Please design the upper plate of a robot cabinet's frame; 150 a year. Positions are from its centre, x right, y rearward.

- Six 30 mm square steel posts carry it at x ±175, y −270, 110 and 296.
- An arm pedestal, 150 across, stands at (−133, 200) on four M8 screws from below, on a 132 circle. It brings up to 176 N m. A 40 mm cable grommet sits in its middle.
- A hose grommet needs a slot 64 x 34, long along y, at (−20, 238).
- A 66 mm loudspeaker hangs at (60, 130): M4, 53 square.
- A cable reel sits on top at (0, 335), M4 at x ±62; its cable drops at (45, 258).
- End covers: M5 from below at (±70, ±360).
- Console: M5 from below, passing through at x ±182, y −325 and −35. A screw head hangs at y −180.

Hands and leads must reach the console from below.

The plate ties the posts together and takes the arm's moment. The posts are steel, so it is S235, laser cut and welded to them, then powder coated with the frame.

It is 400 x 744 and 8 thick. That leaves 10 mm outside the posts for a fillet weld, and gives M5 threads 1.6 diameters, so no nuts are needed. At the pedestal, the arm turns, so its 176 N m can also act across a corner of the screws' square. One screw then takes the most, 176 / 0.132 = 1333 N, which is little for an M8. Posts stand on either side of the pedestal along y.

A 300 x 380 opening in front lets hands and leads through and still leaves 10 mm beside the posts. A second opening, 130 square, passes the reel's cable. The speaker sounds through a 56 hole.

The console's screws get 6.6 holes, which take up welding scatter. The two middle holes are 12, to clear the screw heads.

The part in build123d (millimetres):

```python
"""Top plate."""

import math
from build123d import *

CUT = Mode.SUBTRACT
CLEAR = {2: 2.4, 2.5: 2.9, 3: 3.4, 4: 4.5, 5: 5.5, 6: 6.6, 8: 9, 10: 11, 12: 13.5}  # clearance holes
ARM_AT = (-133, 200, 960)  # middle of the arm's foot
FOOT_CIRCLE = 132
FOOT_SCREW = 8
NUT_BAR_X = 182
NUT_BAR_Y = (-325, -180, -35)
HOSE_D, HOSE_PITCH, HOSE_AT = 25, 30, (-20, 238)
HOSE_SLOT = (HOSE_PITCH + HOSE_D + 9, HOSE_D + 9)
HARNESS_HOLE = 40
REEL_AT = (0, 335)
REEL_LUGS = 62
PLATE = 8
TOP_PLATE = (200, 372)
TOP_BLOCK_SCREWS = (70, 360)
SPEAKER_AT, SPEAKER = (60, 130), 66


def polar(radius, count, start=0):
    """Places on a bolt circle."""
    return [(radius * math.cos(a), radius * math.sin(a)) for a in (math.radians(start + k * 360 / count) for k in range(count))]


def corners(x, y):
    return [(sx * x, sy * y) for sy in (-1, 1) for sx in (-1, 1)]


def shifted(at, places):
    return [(at[0] + x, at[1] + y) for x, y in places]


def nut_bar_screws():
    return [(side * NUT_BAR_X, y) for side in (-1, 1) for y in NUT_BAR_Y]


def speaker_screws():
    return shifted(SPEAKER_AT, corners(26.5, 26.5))


def top_threads():
    return {4: speaker_screws() + shifted(REEL_AT, polar(REEL_LUGS, 2)), 5: corners(*TOP_BLOCK_SCREWS)}


def top_outline():
    with BuildSketch() as plate:
        RectangleRounded(2 * TOP_PLATE[0], 2 * TOP_PLATE[1], 20)
        with Locations((0, -125)):
            RectangleRounded(300, 380, 20, mode=CUT)
        with Locations((75, 260)):
            RectangleRounded(130, 130, 20, mode=CUT)
        with Locations(HOSE_AT):
            SlotOverall(*HOSE_SLOT, rotation=90, mode=CUT)
        with Locations(SPEAKER_AT):
            Circle(SPEAKER / 2 - 5, mode=CUT)
        with Locations(ARM_AT[:2]):
            Circle(HARNESS_HOLE / 2, mode=CUT)
            with Locations(*polar(FOOT_CIRCLE / 2, 4, 45)):
                Circle(CLEAR[FOOT_SCREW] / 2, mode=CUT)
        for x, y in nut_bar_screws():
            with Locations((x, y)):
                Circle(6 if y == NUT_BAR_Y[1] else 3.3, mode=CUT)  # the middle ones clear a screw's head
    return plate.sketch


with BuildPart() as plate:
    extrude(top_outline(), PLATE)
    for d, places in top_threads().items():
        with Locations(*places):
            Hole(d / 2)

result = plate.part
```
